A stepper motor's leads run from its rear shield to a power connector through this housing, which must be IP56 and lift off with the connector attached. Measured from its front face, it is 34.7 mm long between the shield and a rear cover. Both neighbours press on it with sponge gaskets and with 7.6 mm pads round four M4 screws, which pass right through on a 42 × 60 mm rectangle; both locate by lips whose outer faces are 38.8 mm left and right of the axis. The connector stands on top, centred at 20.1 mm and 42.4 mm above the axis on 0.6 mm pads. Its base is 25 mm square with M2.5 screws on a 19.8 mm square, reaching 3.8 mm in. A nylon bush for an 18 mm hole lines the leads' way. An M4 earth screw goes in beside it. The body stays within an 85 mm square and clears M6 bolt heads on a 70 mm square. Build rate is 10,000 a year.

This is a short tube open at both ends, so two cores can form it from either side with 2° of draft. Die-cast A380 suits that shape and the volume, and it carries the earth from neighbour to neighbour. Both ends are then faced flat for the gaskets.

The walls are 3 to 4 mm thick, and four bosses inside hold the through holes, 4.5 mm at their narrowest. The outline has recessed corners for the mounting bolts.

The connector's 27 mm square seat is milled 41.8 mm above the axis, with an 18 mm hole chamfered for the bush. Its screws need holes 5.3 mm deep, but the wall there is only about 3 mm. Ribs 5.4 mm wide and 4 mm high run along the inside under the screws, so the holes stay blind and can't leak.

The earth screw has a milled spot of its own. It stands 21.5 mm to the side, above one of the bosses, where there is metal enough for a blind hole 7.4 mm deep.

The part in CadQuery (millimetres):

```python
"""Rear housing."""

import math
import cadquery as cq

FRAME = 85
HALF = FRAME / 2
LEAD_IN = 0.5
FLAT_END, NOTCH = 25.1, 28.6
NOTCH_R, LOBE_R = 7, 4
FRONT_L, STACK_L, REAR_L, BOX_L, COVER_L = 15, 64, 18.5, 43, 6.5
STACK_END = FRONT_L + STACK_L
MOTOR_L = STACK_END + REAR_L
BODY_L = MOTOR_L + BOX_L
GASKET_GAP = 0.92
HOUSING_AT = MOTOR_L + GASKET_GAP
COVER_AT = BODY_L - COVER_L
HOUSING_L = COVER_AT - GASKET_GAP - HOUSING_AT
DRAFT = 0.75
BOX_DRAFT = 2
STOCK = 0.5
M4 = 4
M4_CLEAR = 4.5
BOX_GRID = (42, 60)
BOX_WALL, BOX_SIDE, BOX_BOSS, BOX_SLANT = 3.6, 22.3, 5.6, 2.6
PAD_W, PAD_H, PAD_DEPTH = 5.4, 4, 5.3  # ribs that keep the holes of the connector's screws blind
PAD_Y, PAD_SIZE, PAD_R, LEAD_HOLE = 41.8, 27, 3.5, 18  # milled seat of the connector
EARTH_AT, EARTH_Y, EARTH_SPOT, EARTH_DEPTH = (-21.5, 105.5), 41.8, 10.5, 7.4
PLUG_AT = BODY_L - 22
PLUG_SCREWS = 19.8
PLUG_SCREW = 2.5


def polar(radius, angle):
    return radius * math.cos(math.radians(angle)), radius * math.sin(math.radians(angle))


def turned(point, angle):
    return polar(math.hypot(*point), math.degrees(math.atan2(point[1], point[0])) + angle)


def corners(grid):
    return [(sx * grid[0] / 2, sy * grid[1] / 2) for sx, sy in ((1, 1), (-1, 1), (-1, -1), (1, -1))]


def lean(height, angle):
    return height * math.tan(math.radians(angle))


def rounded_polygon(points, z=0, inset=0):
    """A wire at z through counterclockwise (x, y, corner radius) points, moved inward by inset."""
    arcs = []
    for before, (x, y, r), after in zip(points[-1:] + points[:-1], points, points[1:] + points[:1]):
        corner = cq.Vector(x, y, z)
        back = (cq.Vector(before[0], before[1], z) - corner).normalized()
        ahead = (cq.Vector(after[0], after[1], z) - corner).normalized()
        middle = (back + ahead).normalized()
        half = back.getAngle(ahead) / 2
        centre = corner + middle * (r / math.sin(half))
        convex = ahead.cross(back).z > 0
        scale = (r - inset if convex else r + inset) / r
        on_arc = (corner + back * (r / math.tan(half)), centre - middle * r, corner + ahead * (r / math.tan(half)))
        arcs.append([centre + (point - centre) * scale for point in on_arc])
    edges = []
    for previous, arc in zip(arcs[-1:] + arcs[:-1], arcs):
        edges.append(cq.Edge.makeLine(previous[2], arc[0]))
        edges.append(cq.Edge.makeThreePointArc(*arc))
    return cq.Wire.assembleEdges(edges)


def tapered(points, z, height, angle):
    """A prism that has the outline's size at z and narrows by the draft angle over height, up or down."""
    near = rounded_polygon(points, z)
    far = rounded_polygon(points, z + height, lean(abs(height), angle))
    return cq.Workplane(obj=cq.Solid.makeLoft([near, far], True))


def drilled(diameter, depth):
    """The room of a blind hole that runs from z = 0 down to depth and ends in a 140 degree point."""
    radius = diameter / 2
    return (
        cq.Workplane("XZ")
        .polyline([(0, 0), (0, -depth - lean(radius, 20)), (radius, -depth), (radius, 0)])
        .close()
        .revolve(360, (0, 0, 0), (0, 1, 0))
    )


def body_outline():
    corner = [(HALF, FLAT_END, LOBE_R), (NOTCH, NOTCH, NOTCH_R), (FLAT_END, HALF, LOBE_R)]
    return [(*turned((x, y), angle), r) for angle in range(0, 360, 90) for x, y, r in corner]


def box_room():
    """Inside of the rear housing, round its four screw bosses."""
    wall = HALF - BOX_WALL
    boss_x, boss_y = BOX_GRID[0] / 2 - BOX_BOSS, BOX_GRID[1] / 2 - BOX_BOSS
    corner = [(wall, BOX_SIDE, 3.5), (NOTCH, boss_y, 6), (boss_x, boss_y, BOX_BOSS),
              (boss_x, BOX_GRID[1] / 2 + 1, 3), (boss_x + BOX_SLANT, wall, 1.5)]
    pad_in, pad_out = (PLUG_SCREWS - PAD_W) / 2, (PLUG_SCREWS + PAD_W) / 2
    pad = [(pad_out, wall, 1), (pad_out, wall - PAD_H, 1), (pad_in, wall - PAD_H, 1), (pad_in, wall, 1)]
    right = [(x, -y, r) for x, y, r in reversed(corner)] + corner + pad
    return right + [(-x, y, r) for x, y, r in reversed(right)]


def housing_casting():
    """A tube, cored from both ends, with stock on both end faces; its finished front face is z = 0."""
    half = HOUSING_L / 2 + STOCK
    casting = tapered(body_outline(), -STOCK, 2 * half, DRAFT)
    for z, way in ((-STOCK, 1), (HOUSING_L + STOCK, -1)):
        casting = casting.cut(tapered(box_room(), z, way * half, BOX_DRAFT))
    hole, mouth = M4_CLEAR / 2, M4_CLEAR / 2 + lean(half, BOX_DRAFT)
    for x, y in corners(BOX_GRID):
        casting = casting.cut(cq.Workplane(obj=cq.Solid.makeCone(mouth, hole, half, cq.Vector(x, y, -STOCK))))
        casting = casting.cut(cq.Workplane(obj=cq.Solid.makeCone(hole, mouth, half, cq.Vector(x, y, HOUSING_L / 2))))
    return casting


def on_top(y, z, x=0):
    """A plane on the housing's top (+y), at z from the motor's mounting face, which lies HOUSING_AT ahead of the housing's front face."""
    return cq.Plane(origin=(x, y, z - HOUSING_AT), xDir=(1, 0, 0), normal=(0, 1, 0))


seat, earth = on_top(PAD_Y, PLUG_AT), on_top(EARTH_Y, EARTH_AT[1], EARTH_AT[0])

# both gasket faces are machined flat
housing = housing_casting().intersect(
    cq.Workplane("XY").box(2 * FRAME, 2 * FRAME, HOUSING_L, centered=(True, True, False))
)

seat_room = cq.Workplane(seat).placeSketch(cq.Sketch().rect(PAD_SIZE, PAD_SIZE).vertices().fillet(PAD_R)).extrude(1)
earth_room = cq.Workplane(earth).circle(EARTH_SPOT / 2).extrude(1)
housing = housing.cut(seat_room).cut(earth_room)

housing = (
    housing.copyWorkplane(cq.Workplane(seat))
    .pushPoints([(0, 0)])
    .cskHole(LEAD_HOLE, LEAD_HOLE + 2 * LEAD_IN, 90, depth=10)
)

plug_screw = drilled(PLUG_SCREW, PAD_DEPTH).val()
plug_screws = (
    cq.Workplane(seat)
    .rarray(PLUG_SCREWS, PLUG_SCREWS, 2, 2)
    .eachpoint(lambda loc: plug_screw.moved(loc), True)
)
earth_screw = cq.Workplane(obj=drilled(M4, EARTH_DEPTH).val().moved(cq.Location(earth)))
housing = housing.cut(plug_screws).cut(earth_screw)

result = housing
```
